This is the wall through which an ion beam enters a vacuum chamber. It is joined for good to aluminium plates. Positions are from the beam's axis and the wall's outer face.

- The floor's top is 955 mm below the axis, the roof's underside 235 mm above.
- On one side the wall ends 540 mm from the axis, flush with a 40 mm end wall that butts against its inner face.
- On the other side it ends at 520 mm, in the chamber's open mouth. A door seals on this edge with a 5.3 mm cord, centred 20 mm in from the outer face. A lug on the door, 200 mm long, reaches into the mouth 0.5 mm from the wall's inner face, and carries the middle of this edge against the air.
- A beam tube 200 mm square, bored 150 mm, joins the outer face on the axis. Its loose graphite liner, 126 mm inside, must not slide into the chamber. The beam is about 24 mm wide.
- A disk turning inside comes within 49 mm of the outer face.
- Outside air presses with 101 kPa.
- A hoist handles the wall.
- 12 a year.

Air pressure sets the thickness. Taken as a strip spanning 1190 mm from floor to roof, a 40 mm plate sees 0.75 × 0.101 × (1190/40)² = 67 MPa. At 30 mm it would be 119 MPa, about the yield of soft 5083. Much thicker would meet the disk, which passes 9 mm from the inner face. Left free, the edge in the mouth would bow in by 5 × 0.101 × 1190⁴ / (384 × 70 000 × 40³/12) = 7 mm. The door's lug stops it after 0.5 mm; the middle of the wall then bows in roughly 2 mm, and the disk stays clear. The 40 mm edge also leaves 17 mm of land on each side of the door's seal groove.

The plate is 5083, which keeps its strength well beside a weld, sawn and milled to 1063 × 1190 mm. Its upper and lower edges have 15 mm bevels on the outside. The inside can then be welded as the vacuum seal, with no gap open to the chamber, and the bevels filled for strength.

At the mouth these two welds are not enough. Between them about 20 mm of each joint stays open in the edge, just where the door's cord crosses it, and air would leak in under the cord. So an 8 mm bevel runs across the mouth end of the upper and lower edges, and the plate is 3 mm longer there than the finished wall. These ends are welded shut, and the whole mouth is then milled flat to size, 520 mm from the axis. That leaves the weld 5 mm deep under the cord. The floor, the roof and the opposite wall need the same 3 mm at the mouth, and the opposite wall the same bevels; this is asked of their designers.

The beam hole is 100 mm, so a 25 mm shoulder stops the liner. The plate weighs 1.063 × 1.19 × 0.04 × 2660 = 135 kg, hence two blind M12 threads for swivel hoist rings. The plate hangs upright and pulls across the threads, which an eye bolt must not take.

CAD program (OpenSCAD, mm):

```openscad
// Chamber back. x = 0 is the beam's axis and y = 0 the outer face; z counts from the shop floor, with the beam's axis at 1550.

$fn = 96;
eps = 0.1;

EYE = 12;  // thread M12 for a swivel hoist ring, not for an eye bolt
EYE_DEPTH = 22;
BEAM_Z = 1550;
WALL = 40;
CHAMBER_X = [-520, 540];
PIVOT_Z = 1175;
CHAMBER_Z = [PIVOT_Z - 620, PIVOT_Z + 650];
WELD_BEVEL = 15;
MOUTH_STOCK = 3;  // extra length at the mouth, milled off after welding
MOUTH_BEVEL = 8;
WALL_EYES = [for (x = [-400, 400]) [x, CHAMBER_Z[1] - 100]];

// Hole from the back face (y = 0) towards -y, at = [x, z]
module hole(diameter, depth, at) {
    translate([at[0], eps, at[1]])
        rotate([90, 0, 0])
            cylinder(d = diameter, h = depth + eps);
}

// Wall plate with weld bevels along the top and bottom of its back face
module plate() {
    bottom = CHAMBER_Z[0] + WALL;
    top = CHAMBER_Z[1] - WALL;
    translate([CHAMBER_X[0] - MOUTH_STOCK, 0, 0])
        rotate([90, 0, 90])
            linear_extrude(CHAMBER_X[1] - CHAMBER_X[0] + MOUTH_STOCK)
                polygon([
                    [-WALL, bottom],
                    [-WELD_BEVEL, bottom],
                    [0, bottom + WELD_BEVEL],
                    [0, top - WELD_BEVEL],
                    [-WELD_BEVEL, top],
                    [-WALL, top]
                ]);
}

// Weld bevels across the mouth end of the bottom and top edges, cut by a square bar on its corner
module mouth_bevels() {
    for (z = [CHAMBER_Z[0] + WALL, CHAMBER_Z[1] - WALL])
        translate([CHAMBER_X[0] - MOUTH_STOCK, eps, z])
            rotate([90, 0, 0])
                linear_extrude(WALL + 2 * eps)
                    circle(r = MOUTH_BEVEL, $fn = 4);
}

module chamber_back() {
    difference() {
        plate();
        mouth_bevels();
        hole(100, WALL + eps, [0, BEAM_Z]);
        for (at = WALL_EYES)
            hole(EYE, EYE_DEPTH, at);
    }
}

chamber_back();
```
